The lid of a pocket automaton swings 90 degrees on a 0.8 mm pin, 6 mm long, and this part carries that pin above the movement plate. From the middle of the hinge axis, the plate's top lies 10.7 mm below, with a 1.7 mm screw hole 5.7 mm behind and a 1.05 mm pin hole 2.3 mm to each side of it; the case top's underside is 0.5 mm below the axis, with a notch 6.6 mm wide that ends 1.45 mm behind it, and the back wall is 7.39 mm behind. The lid's arm is 3 mm wide, and its 1 mm drive pin, in a boss of 1 mm radius, swings 4 mm below the axis from 45 degrees forward to 45 degrees back and sticks out 3 mm to the right; a blocked lid loads it with about 7 N, and 12 posts are needed yearly.

The screw lies well behind the hinge, under the case top, while the hinge itself stands up in the notch. So the post is an upright with two cheeks that reach forward. The upright starts 4.3 mm behind the axis, because the arm's boss swings back to 3.8 mm. It is 2.8 mm deep and ends 0.3 mm before the wall.

The cheeks lie between 0.6 and 1.9 mm below the axis. That clears the case top by 0.1 mm above and the drive pin by 0.4 mm below. A 3.1 mm slot between them guides the 3 mm arm.

A blocked lid tips the post with 7 x 10.7 = 75 N mm. The screw sits 1.4 mm from the edge and so takes 54 N, easy for M1.6. Two 1 mm steady pins, let 1.5 mm into the foot, stop it from turning. The profile is milled from C360 sheet, slotted from above, drilled and tapped in a jig, and gilt, since the eyes show.

The model, in FreeCAD:

```python
"""Hinge post, seen from the right: the origin is the middle of the hinge axis, X runs to the back, Y up and Z to the right."""

import math
import FreeCAD as App
import Part
from FreeCAD import Vector

SHAKE = 0.05
SEAM = 0.05
THREAD = 1.6
BASE_H = 1.1
WALL_TOP = 25.2
HINGE, HINGE_PIN, ARM_W, HINGE_W = (17.7, 25.7), 0.8, 3, 6.4
PLATE_T = 1.2
PILLAR_H = 11.5
Z0 = BASE_H + PLATE_T
Z1 = Z0 + PILLAR_H
Z2 = Z1 + PLATE_T
STEADY_D = 1
STEADY_DEEP = 1.5
STEADY_OFF = 2.3
FOOT_TAP = 3


def block(x0, x1, y0, y1, z0, z1):
    return Part.makeBox(x1 - x0, y1 - y0, z1 - z0, Vector(x0, y0, z0))


def rod(start, way, d, length):
    return Part.makeCylinder(d / 2, length, Vector(*start), Vector(*way))


POST_BACK = (22, 24.8)

front, back = (y - HINGE[0] for y in POST_BACK)
foot = Z2 - HINGE[1]
top = WALL_TOP - 0.1 - HINGE[1]
r = 0.95
z = -HINGE_W / 2

# the round of the hinge eye, and the round of its lower corner
eye = Part.Arc(Vector(r, 0, z), Vector(0, r, z), Vector(-r, 0, z)).toShape()
corner = Part.Arc(
    Vector(-r, -0.95, z),
    Vector(-r * math.sqrt(0.5), -0.95 - r * math.sqrt(0.5), z),
    Vector(0, -1.9, z),
).toShape()
side_line = Part.makeLine(Vector(-r, 0, z), Vector(-r, -0.95, z))
outline = Part.makePolygon([
    Vector(0, -1.9, z),
    Vector(front, -1.9, z),
    Vector(front, foot, z),
    Vector(back, foot, z),
    Vector(back, top, z),
    Vector(r, top, z),
    Vector(r, 0, z),
])
profile = Part.Face(Part.Wire(outline.Edges + [eye, side_line, corner]))
post = profile.extrude(Vector(0, 0, HINGE_W))

post = post.cut(rod((0, 0, z - 1), (0, 0, 1), HINGE_PIN + SEAM, HINGE_W + 2))
post = post.cut(block(-2, front, -3, 2, -ARM_W / 2 - SHAKE, ARM_W / 2 + SHAKE))
post = post.cut(rod(((front + back) / 2, foot, 0), (0, 1, 0), THREAD, FOOT_TAP))
for side in (-1, 1):
    post = post.cut(rod(((front + back) / 2, foot, side * STEADY_OFF), (0, 1, 0), STEADY_D + SEAM, STEADY_DEEP))

result = post.removeSplitter()
Part.show(result)
```
